- Joins two square tubes of a servo drive's body, end to end. Datum: the shaft's axis and the front tube's rear end; the rear tube begins 10.8 mm behind it.
- The tubes are 57.2 mm square outside with 3 mm corner cuts, and 51.2 mm square inside but for a rib in each corner. The ribs are 6.8 mm wide, reach in to 23.75 mm from the axis and have 3.5 mm holes for both sets of screws; the ring can bear on their ends.
- In front: four M3 screws with 5.5 mm heads, put in from behind at ±23 mm both ways, pull ring and front tube to the motor. The heads must not stand in the rear joint.
- Behind: four M3 screws at ±19.2 mm arrive from the rear and must find a hold here. Their tips end 2.3 mm behind the datum.
- A flat gasket in each joint, squeezed to 0.8 mm, covers the band from 25.8 mm outward.
- An encoder 46 mm across passes through, with three motor leads of 1.9 mm and two sensor leads of 0.6 mm beside it.
- Earth must pass from tube to tube. IP54; 8,000 a year.

Two sets of screws, two sets of lips and stops on both faces make this a casting: A380, die-cast, with only the stops, screw seats and threads machined.

The body is 9.2 mm long. Stops 0.8 mm high on each face make up the 10.8 mm and set the gaskets' squeeze. They are cut bare and masked from paint, so they carry the earth.

The front screws' heads sink into 6 mm pockets 3 mm deep, which brings them flush. The rear screws get M3 threads through the full 10 mm of ring and stop, and engage 8.5 mm. The two sets lie 5.4 mm apart on each diagonal, leaving as little as 0.7 mm between pocket and thread. The pocket's edge also takes about 0.3 mm off the gasket's band; I accept both to keep the screws outside the encoder.

Four lips on each face, 10 mm wide, enter the tubes by 1.8 mm with 0.25 mm of play and centre them.

The part in CadQuery (millimetres):

```python
"""Spacer ring. z runs rearward along the shaft's axis from the front face of the ring's body, 0.8 mm behind the front tube's end."""

import math
import cadquery as cq

FRAME = 57.2
HALF = FRAME / 2
SEAMS = (77, 100, 110, 143.5)  # rear shield, front tube, spacer ring, rear tube, housing
GASKET_GAP = 0.8
WALL = 3
ROOM = HALF - WALL
STOCK = 0.4  # on cast faces that are machined
OUTER_DRAFT, INNER_DRAFT = 1, 2
SPOT_D = 8  # the cutter that bares the stops
TIE_HEAD_D = 6  # leaves the head more play than its hole leaves the shank
CORNER_CUT = 3
RING_SCREW = 23
RING_SEAT = 6.2
HOUSING_SCREW, RIB_HALF, STOP_PAD_D = 19.2, 3.4, 5.4  # on the diagonals: housing to spacer ring
LIP_W, LIP_T, LIP_H, LIP_PLAY = 10, 1.5, 2.6, 0.25


def turned(point, degrees):
    """A point, or a corner with its radius, turned about the origin."""
    c, s = math.cos(math.radians(degrees)), math.sin(math.radians(degrees))
    return (point[0] * c - point[1] * s, point[0] * s + point[1] * c, *point[2:])


def around(points, count=4):
    return [turned(p, k * 360 / count) for k in range(count) for p in points]


def oblong(x0, y0, x1, y1, radius):
    return [(x0, y0, radius), (x1, y0, radius), (x1, y1, radius), (x0, y1, radius)]


def level(z, way=1):
    """A workplane at z that faces rearward (1) or forward (-1). The ring's outlines are symmetric, so they suit both."""
    return cq.Workplane(cq.Plane((0, 0, z), (1, 0, 0), (0, 0, way)))


def outline(corners, plane):
    """A closed wire from corners (x, y, radius)."""
    arcs = []
    for before, corner, after in zip(corners[-1:] + corners[:-1], corners, corners[1:] + corners[:1]):
        at, radius = cq.Vector(*corner[:2]), corner[2]
        back = (cq.Vector(*before[:2]) - at).normalized()
        on = (cq.Vector(*after[:2]) - at).normalized()
        half = back.getAngle(on) / 2
        run = radius / math.tan(half)
        middle = at + (back + on).normalized() * (radius / math.sin(half) - radius)
        arcs.append([(p.x, p.y) for p in (at + back * run, middle, at + on * run)])
    path = plane.moveTo(*arcs[-1][2])
    for start, middle, end in arcs:
        path = path.lineTo(*start).threePointArc(middle, end)
    return path.close()


def cut_square(half, cut, radius):
    return around([(half, half - cut, radius), (half - cut, half, radius)])


def drill(part, places, d, z0, z1):
    """Takes round holes from z0 to z1 out of the part."""
    return part.cut(level(z0).pushPoints(places).circle(d / 2).extrude(z1 - z0))


RING_SCREWS = around([(RING_SCREW, RING_SCREW)])
HOUSING_SCREWS = around([(HOUSING_SCREW, HOUSING_SCREW)])
RIB_TIP, RIB_FOOT = HOUSING_SCREW * math.sqrt(2) - RIB_HALF, ROOM - RIB_HALF * math.sqrt(2)
ROOM_CORNER = [(ROOM, RIB_FOOT, 1.2), turned((RIB_TIP, -RIB_HALF, 3.2), 45), turned((RIB_TIP, RIB_HALF, 3.2), 45), (RIB_FOOT, ROOM, 1.2)]


def add_lips(part, z, way, screws, stock=0):
    """Four lips that centre a tube on a casting's face at z, and four pads that limit the gasket's squeeze."""
    for k in range(4):
        lip = [turned(p, 90 * k) for p in oblong(ROOM - LIP_PLAY - LIP_T, -LIP_W / 2, ROOM - LIP_PLAY, LIP_W / 2, 0.6)]
        part = part.union(outline(lip, level(z, way)).extrude(LIP_H, taper=5))
    return part.union(level(z, way).pushPoints(screws).circle(STOP_PAD_D / 2).extrude(GASKET_GAP + stock))


def bare_stops(part, places, z, way):
    """Takes the stock off the stops on the face at z. They stay free of paint and carry the earth from piece to piece."""
    return drill(part, places, SPOT_D, z + way * GASKET_GAP, z + way * (GASKET_GAP + STOCK))


def lip_room(corner):
    """A casting's room with a pad under each lip and a screw boss in each corner."""
    pad, edge = ROOM - LIP_PLAY - LIP_T - 0.1, LIP_W / 2 + 0.6
    return around([(ROOM, -edge - 2, 1.2), (pad, -edge, 1.2), (pad, edge, 1.2), (ROOM, edge + 2, 1.2), *corner])


SPACER_L = SEAMS[2] - SEAMS[1] - GASKET_GAP
TUBE_HOLE_D = 3.5


def spacer_ring_casting():
    ring = outline(cut_square(HALF, CORNER_CUT, 2.5), level(SPACER_L, -1)).extrude(SPACER_L, taper=OUTER_DRAFT)
    for z, way, screws in ((0, -1, RING_SCREWS), (SPACER_L, 1, HOUSING_SCREWS)):
        ring = ring.cut(outline(lip_room(ROOM_CORNER), level(z, -way)).extrude(SPACER_L / 2, taper=INNER_DRAFT))
        ring = add_lips(ring, z, way, screws, STOCK)
    heads = (
        level(SPACER_L + GASKET_GAP + STOCK, -1)
        .pushPoints(RING_SCREWS)
        .circle((TIE_HEAD_D + 0.3) / 2)
        .extrude(SPACER_L + GASKET_GAP - RING_SEAT, taper=INNER_DRAFT)
    )
    shanks = (
        level(-GASKET_GAP - STOCK)
        .pushPoints(RING_SCREWS)
        .circle((TUBE_HOLE_D + 0.4) / 2)
        .extrude(RING_SEAT + GASKET_GAP + 2 * STOCK, taper=INNER_DRAFT)
    )
    return ring.cut(heads).cut(shanks)


ring = spacer_ring_casting()
ring = bare_stops(ring, RING_SCREWS, 0, -1)
ring = bare_stops(ring, HOUSING_SCREWS, SPACER_L, 1)
ring = drill(ring, RING_SCREWS, TIE_HEAD_D, RING_SEAT, RING_SEAT + STOCK)
ring = drill(ring, HOUSING_SCREWS, 3, 0, SPACER_L + GASKET_GAP)

result = ring
```
